A steel plate covers the socket opening in the back of a subwoofer, and the joint must hold air at up to 6 kPa, in and out, without hissing. Design the seal, 300 a year.

Measured from the middle of the opening: the opening is 90 x 50 with corners of 10. Round it runs a rebate 2 deep, whose outer edge measures 106 x 66 with corners of 18. The plate is flat. It seats on the wood outside the rebate and closes it, drawn down by six small wood screws. It comes off for repairs, sometimes on site, and the seal must stay in place and work again afterwards. Vans are damp and unheated.

The plate stops on the wood, so the rebate alone sets the squeeze. Foam 3 thick in a depth of 2 is pressed by a third: enough to follow the wood, and light enough for small screws. Closed cells keep out air and damp. A self-adhesive back holds the ring in the rebate when the plate comes off.

The ring is 7 wide, flush with the opening inside and 104 x 64 outside, with corners of 17. That leaves 1 toward the rebate's outer wall, where the squeezed foam can spread. Being over twice as wide as it is thick, the web does not roll over under the plate.

It is one closed ring, with no butt ends to leak, cut in a single stroke of a steel-rule die.

The model, in CadQuery:

```python
"""Gasket. At its free thickness."""

import cadquery as cq

WELL_W, WELL_H, WELL_R = 90, 50, 10
GASKET_W, GASKET_T = 7, 3

well = (
    cq.Workplane("XY")
    .rect(WELL_W, WELL_H)
    .extrude(GASKET_T)
    .edges("|Z")
    .fillet(WELL_R)
)

gasket = (
    cq.Workplane("XY")
    .rect(WELL_W + 2 * GASKET_W, WELL_H + 2 * GASKET_W)
    .extrude(GASKET_T)
    .edges("|Z")
    .fillet(WELL_R + GASKET_W)
    .cut(well)
)

result = gasket
```
